The front of a robot's deck overhangs an open slot. Two beams hold its sides; this part holds the middle. The datum is the front face of a cross beam's web, at the top of the slot's ceiling sheet; y runs forward and z up.

The cross beam is a 2 mm steel channel, open forward, between z = 0 and 28.3. Its inside bends have a 2 mm radius. The lower flange ends at y = 24, the upper at y = 40. The deck's underside is at z = 28.3 over the whole overhang. The ceiling sheet begins at y = 30, and the front wall's inner face is at y = 148.8. All are mild steel.

Reckon with 100 N down at the front edge as this part's share. The space is closed and dry. One per robot, 300 a year.

An upright plate is stiff in the one direction that matters, so I cut this flat from 1.5 mm DC01 by laser, with no folds. It fills the 28.3 mm between ceiling and deck and runs to the front wall; it is welded to the deck, and to the ceiling at that sheet's edges.

At the rear a tongue reaches into the channel up to its web. It is 23.5 mm high, which leaves 0.4 mm to each flange, so that it slides in before it is welded. Its two corners are cut off by 3 mm to clear the bends. The steps down to the tongue start 1 mm ahead of each flange's end.

The tongue is welded to the flanges as well as the web, so its weakest place is the root at y = 25. There 100 N acts at 124 mm: 12.4 N m. The tongue alone, without help from the deck, sees 12,400/(1.5 x 23.5²/6) = 90 MPa.

The model, in CadQuery:

```python
"""Gusset. Stands between deck and ceiling and carries the middle of the overhang.
Drawn lying flat: x here is the brief's y + 120, y is the brief's z, and z = 0 is the middle of the sheet."""

import cadquery as cq

BODY_L = 540
TOP_Z = 367
LIP_Z = 335
SKIN = 1.2
LIGHT = 1.5
HEAVY = 2
DECK_T = 2.5
HALF_L = BODY_L / 2
IN_L = HALF_L - SKIN
DECK_Z, CEILING_Z = TOP_Z - DECK_T, LIP_Z + SKIN
BEAM_H = DECK_Z - CEILING_Z
BEAM_FOOT = 26
CROSS_TOP, CROSS_Y = 42, (118, -204)
GUSSET_PLAY = 0.4  # between its tongue and each flange of the cross beam

start, toe, step, notch = CROSS_Y[0] + HEAVY, CROSS_Y[0] + BEAM_FOOT + 1, CROSS_Y[0] + CROSS_TOP + 1, 3
low, high = HEAVY + GUSSET_PLAY, BEAM_H - HEAVY - GUSSET_PLAY
gusset = (
    cq.Workplane("XY")
    .polyline([(start, low + notch), (start + notch, low), (toe, low), (toe, 0), (IN_L, 0), (IN_L, BEAM_H), (step, BEAM_H), (step, high),
               (start + notch, high), (start, high - notch)])
    .close()
    .extrude(LIGHT / 2, both=True)
)

result = gusset
```
